Two parallel shafts, 25 mm in diameter and 400 mm apart at the same height, swing a robot's sideways wheels down. They must turn by equal amounts in opposite directions, through 90°. Design the link that couples them.

Each shaft has a forked lever with 44 mm radius, a gap of 31 mm and a 12 mm pin. Measured from the point midway between the shafts, the stowed right pin is 162.8 mm to the right and 23.5 mm up, and the left pin is 223.5 mm to the left and 37.2 mm down. With the wheels lowered the picture is turned end for end: the right pin is 223.5 out and 37.2 up, the left one 162.8 out and 23.5 down. If one side jams, the link carries 1.6 kN in push or pull. It hangs low, in drips and dirt. Forty a year.

The pins lie above one shaft and below the other, so a straight crossed link makes the shafts turn in opposite directions. They are 391.1 mm apart at both ends of the swing and 390.2 mm in the middle. That difference lets one shaft lag by about a degree, which wheels don't notice.

A 30 × 30 × 2 mm tube in aluminium 6063 fills the 31 mm fork with 0.5 mm each side, so it needs no spacers. Where the link passes a shaft, the centres are 33 mm apart, and 5.6 mm stays free between tube and shaft.

Strength is no issue. The pin presses on two walls of 2 mm: 1,600/(2 × 2 × 12) = 33 MPa. Buckling is far away at this length.

The tube is sawn to 421 mm, 15 mm past each hole, and the 12.2 mm holes are drilled through both walls in one jig so that their distance repeats. The alloy needs no paint in the wet place.

CAD program (CadQuery, mm):

```python
"""Swing link. Runs from above one shaft to below the other, so that both swing alike.
Drawn level along x, with its origin midway between its own holes, not between the shafts."""

from math import asin, cos, degrees, radians, sin
import cadquery as cq

SIDES = (1, -1)
tube_wall = 2
rail_x = 200
swing_z = 110
lever_r = 44
lever_lean = 45
link_end = 15
clevis_d = 12
eye_d = clevis_d + 0.2
post = 30
post_r = 3


def box_section(length, w, h, r):
    outer = cq.Workplane().box(length, w, h).edges("|X").fillet(r)
    inner = cq.Workplane().box(length, w - 2 * tube_wall, h - 2 * tube_wall).edges("|X").fillet(r - tube_wall)
    return outer.cut(inner)


link_tilt = degrees(asin(lever_r / rail_x))
link_angles = (90 + link_tilt + lever_lean, 270 + link_tilt - lever_lean)


def swing_eyes(angles, reach):
    return [cq.Vector(s * rail_x + reach * cos(radians(a)), 0, swing_z + reach * sin(radians(a))) for s, a in zip(SIDES, angles)]


right, left = swing_eyes(link_angles, lever_r)
link_l = (right - left).Length

result = (
    box_section(link_l + 2 * link_end, post, post, post_r)
    .copyWorkplane(cq.Workplane("XZ", origin=(0, -post / 2, 0)))
    .pushPoints([(s * link_l / 2, 0) for s in SIDES])
    .hole(eye_d)
)
```
